Inside a small pneumatic clamp, a crank and two arms are threaded on one square shaft. A spacer on each side of the crank keeps the arms in their places.

- The shaft is 16 mm across its flats and 22.6 mm across its corners.
- Measured along the shaft from the clamp's middle, the crank's face is at 5 mm and the arm's inner face at 21.5 mm.
- Linkage eyes pass 15.5 mm from the shaft's axis.
- The spacer turns with the shaft, about 60 degrees back and forth. It carries no clamping force, only the sideways drift of an arm.
- It is slid on by hand at the bench. Dry shop air.
- 160 pieces a year.

Length is the one size that matters: 21.5 − 5 = 16.5 mm fills the space between crank and arm. A round ring is enough, because nothing has to be driven by it. Its 23 mm bore slides over the shaft's corners with about 0.2 mm to spare all round.

The outside is 28 mm. That gives a 2.5 mm wall and stays 1.5 mm clear of the passing eyes.

With so little load I choose acetal. It is light, needs no coating and cuts cleanly. The ring is drilled and parted off bar in one setting, so both ends come out square to the bore.

CAD program (FreeCAD, mm):

```python
"""Shaft spacer. Its end at z = 0 lies on the crank's face, 5 mm from the clamp's middle; z points to the arm."""

import FreeCAD as App
import Part
from FreeCAD import Vector

GAP = 60
CRANK_T = 10
ARM_T = 8
ARM_X = GAP / 2 - 0.5 - ARM_T


def make_ring(bore, outside, length):
    """A plain round ring that stands on z = 0."""
    ring = Part.makeCylinder(outside / 2, length)
    hole = Part.makeCylinder(bore / 2, length + 2, Vector(0, 0, -1))
    return ring.cut(hole)


SHAFT_SPACER = (23, 28, ARM_X - CRANK_T / 2)


def make_shaft_spacer():
    return make_ring(*SHAFT_SPACER)


result = make_shaft_spacer()
Part.show(result)
```
